Where a web passes through a cylinder's slot, the two bands that close the slot must part and meet again. This piece parts them at one end of the web. Datum: bore axis, x from the carriage's middle.

- Web: 3.3 mm thick, ending at x 35.
- Outer band: 14 mm wide, underside at z 28.2. It must clear a tunnel floor at z 33, which is 15 mm wide with 1.5 mm corner radii; the tunnel's roof is at z 37.
- Inner band: pressed in its valley, 4.4 mm wide, at z 21.8. Its lips reach z 24.8 and must pass under a roof at z 14.6. It is tensioned to 50 N.
- Both bands are seated again by x 83.
- For fixing: a 3.5 mm hole, 1.5 mm deep, in the roof at x 20, and lugs facing the web's end, at x 36.65, from z 30 to 32 and from 4 to 7.25 mm each side of the middle.
- 2 m/s, −10 to +60 °C; 10,000 a year.

Both bands slide over this piece on every stroke, so it is moulded in acetal, which runs well on steel and polyurethane.

The outer band needs to clear the floor with a ramp under it. A back 1.2 mm thick lies on the floor and lifts the band 6 mm. It is 12 mm wide, which keeps it on the flat between the corner radii. The inner band's lips must drop at least 10.2 mm, so the blade presses the valley down 10.5 mm. The blade is 3.4 mm thick, with 0.5 mm a side between the lips.

Each band's path is two equal arcs between x 35 and 83. The piece carries the arc next to the web, up to x 59: 97.5 mm radius for the steel band and 57.5 mm for the softer one.

The bands push the piece both ways, so it is held at two heights. A hook reaches 20 mm under the roof and snaps in with a barb. A heel 1.5 mm thick fits between the web's end and the lugs.

The part in build123d (millimetres):

```python
"""Band ramp. Sits on the web's end and parts the bands: its back lifts the outer one, its blade dips the inner one.
Its hook snaps into the roof over the inner band, and the lugs hold its heel, so that it can rock neither way."""

import math
from build123d import *

AXIS_HEIGHT = 35  # bore axis above the underside of the cylinder's end caps
CAP_W = 64
CENTRE_Z = CAP_W / 2 - AXIS_HEIGHT  # middle of the cylinder's square barrel, from the bore axis
LEAD = 0.5  # how far the barb's root sinks into the hook
BARREL_W = 63
TOP_Z = CENTRE_Z + BARREL_W / 2
RECESS_DEPTH = 0.3
INNER_VALLEY_Z = 21.8
INNER_DIP = 10.5
OUTER_LIFT = 6
OUTER_Z = TOP_Z - RECESS_DEPTH
RAMP_IN, RAMP_OUT = 35, 83  # the bands leave their seats between these, from the carriage's middle
DRIVER_LOW_Z = 30
TUNNEL_W = 15
TUNNEL_LOW_Z = 33
FLOOR_R = 1.5
HOLLOW_H = 29.2
CATCH_X = 20
CATCH_D = 3.5
CATCH_PLAY = 0.25
BARB_H = 0.8
PLAY = 0.15  # a side, between this piece and the carriage
MOULD_DRAFT = 0.6
RAMP_T, BLADE_T, RAMP_END, RAMP_TAIL, HOOK_L, HEEL_T = 1.2, 3.4, 59, 16, 20, 1.5
RAMP_W = TUNNEL_W - 2 * FLOOR_R  # its back lies on the flat of the tunnel's floor
MIDDLE = (Align.CENTER, Align.CENTER, Align.MIN)


def ramp_arcs(rise):
    """Radius and angle of the two equal arcs on which a band leaves its seat."""
    run = RAMP_OUT - RAMP_IN
    return (run**2 + rise**2) / (4 * abs(rise)), 2 * math.degrees(math.atan2(abs(rise), run))


def band_line(z, seat_z, rise, start, end):
    """The layer at height z of a band that is seated at seat_z and moved by rise at the web; (x, z) from start to end."""
    radius, angle = ramp_arcs(rise)
    way = math.copysign(1, rise)
    off = way * (z - seat_z)
    with BuildLine() as line:
        if start < RAMP_IN:
            Line((start, z + rise), (RAMP_IN, z + rise))
        bend = JernArc((RAMP_IN, z + rise), (1, 0), radius + off, -way * angle)
        if end > (RAMP_IN + RAMP_OUT) / 2:
            bend = JernArc(bend @ 1, bend % 1, radius - off, way * angle)
        if end > RAMP_OUT:
            Line(bend @ 1, (end, z))
    return line.wire()


def between(upper, lower):
    """The face between two lines that run the same way."""
    ends = [sorted((line @ 0, line @ 1), key=lambda point: point.X) for line in (upper, lower)]
    return Face(Wire([*upper.edges(), *lower.edges(), *(Edge.make_line(a, b) for a, b in zip(*ends))]))


def barb(d):
    """A round catch on z = 0, sloped toward -x, the way that it goes in."""
    with BuildPart() as catch:
        with Locations((0, 0, -LEAD)):
            Cylinder(d / 2, BARB_H + LEAD, align=MIDDLE)
        with BuildSketch(Plane.XZ):
            Polygon((-d / 2, 0), (0, BARB_H), (-d / 2, BARB_H), align=None)
        extrude(amount=d, both=True, mode=Mode.SUBTRACT)
    return catch.part


top = band_line(OUTER_Z, OUTER_Z, OUTER_LIFT, RAMP_TAIL, RAMP_END)
under = band_line(OUTER_Z - RAMP_T, OUTER_Z, OUTER_LIFT, RAMP_TAIL, RAMP_END)
blade_top = band_line(OUTER_Z - RAMP_T / 2, OUTER_Z, OUTER_LIFT, RAMP_IN, RAMP_END)
blade_edge = band_line(INNER_VALLEY_Z, INNER_VALLEY_Z, -INNER_DIP, RAMP_IN, RAMP_END)
back, blade = Plane.XZ * between(top, under), Plane.XZ * between(blade_top, blade_edge)
edge_z, hook_z = INNER_VALLEY_Z - INNER_DIP, HOLLOW_H / 2 - PLAY
catch = barb(CATCH_D - 2 * PLAY)
with BuildPart() as ramp:
    extrude(back, RAMP_W / 2, both=True, taper=MOULD_DRAFT)
    extrude(blade, BLADE_T / 2, both=True)
    with BuildSketch(Plane.XZ):
        Polygon((RAMP_IN - HOOK_L, edge_z + 1), (RAMP_IN, edge_z), (RAMP_IN, hook_z), (RAMP_IN - HOOK_L + 2, hook_z),
                (RAMP_IN - HOOK_L, hook_z - 1), align=None)
    extrude(amount=BLADE_T / 2, both=True)
    with Locations((CATCH_X, 0, hook_z)):
        add(catch)
    with BuildSketch(Plane.XZ):
        with Locations((RAMP_IN, DRIVER_LOW_Z + CATCH_PLAY)):
            Rectangle(HEEL_T, TUNNEL_LOW_Z - DRIVER_LOW_Z, align=Align.MIN)
    extrude(amount=RAMP_W / 2 - PLAY, both=True, taper=MOULD_DRAFT)

result = ramp.part
```
